96,000 of these are needed a year, 32 to a wheel, so every operation counts. They tie the hub of a small race bike's front wheel to its rim.

- Datum: the wheel's axis and middle plane.
- Hub end: a 2.5 mm hole at 22 mm radius through a 3 mm flange, whose outer face is 28 mm from the middle plane. The inner side of the hole is countersunk.
- Rim end: a nipple seated at 217.6 mm radius in the middle plane, straight out from the hole. Its thread is FG 2.3, 56 to the inch.
- Pull: up to 1,000 N, varying with each turn of the wheel.
- Wet, muddy use.

At 1,000 N a 2 mm wire carries 318 MPa, and some 390 at the root of its thread, which hard-drawn 304 stainless takes well, and it needs no plating. Wire also suits the volume: it is cut, headed, bent and thread-rolled, with no metal cut away.

The head is 4 mm across and 1.2 mm thick, to bear round the 2.5 mm hole. The wire passes through the flange and turns through about 83° on a 2.5 mm radius, so the elbow lies in the countersink and the spoke points at its seat in the rim. From the corner of the bend to the end it measures 197.6 mm. That brings the tip 0.5 mm past the nipple's seat, so the thread fills the loaded part of the nipple. The last 10 mm are threaded. Rolling raises the thread to 2.3 mm, above the wire.

The model, in CadQuery:

```python
"""Front spoke."""

from math import atan2, cos, degrees, hypot, radians, sin, tan
import cadquery as cq

SPOKE_D = 2
SPOKE_HEAD = (4, 1.2)
ELBOW_R = 2.5
SPOKE_THREAD = 2.3
THREAD_LENGTH = 10
ELBOW = 1.1
FLANGE_IN = 25
FLANGE_OUT = 28
NIPPLE_R = 217.6
FRONT_HUB = dict(circle=22)

# The spoke lies in XZ: its head at the origin, the rim towards +X
elbow = FLANGE_OUT - FLANGE_IN + ELBOW
run, rise = NIPPLE_R - FRONT_HUB["circle"], FLANGE_OUT - elbow
lean = degrees(atan2(rise, run))
dx, dz = cos(radians(lean)), sin(radians(lean))
length = hypot(run, rise) + 0.5
end = (length * dx, elbow + length * dz)
bend = elbow - ELBOW_R * tan(radians((90 - lean) / 2))

path = (
    cq.Workplane("XZ")
    .moveTo(0, -SPOKE_HEAD[1])
    .lineTo(0, bend)
    .tangentArcPoint((ELBOW_R * (1 - dz), bend + ELBOW_R * dx), relative=False)
    .lineTo(*end)
)
wire = cq.Workplane("XY", origin=(0, 0, -SPOKE_HEAD[1])).circle(SPOKE_D / 2).sweep(path)

thread = (
    cq.Workplane(cq.Plane(origin=(end[0], 0, end[1]), xDir=(0, 1, 0), normal=(-dx, 0, -dz)))
    .circle(SPOKE_THREAD / 2)
    .extrude(THREAD_LENGTH)
)
head = cq.Workplane("XY").circle(SPOKE_HEAD[0] / 2).extrude(-SPOKE_HEAD[1])

result = wire.union(thread).union(head)
```
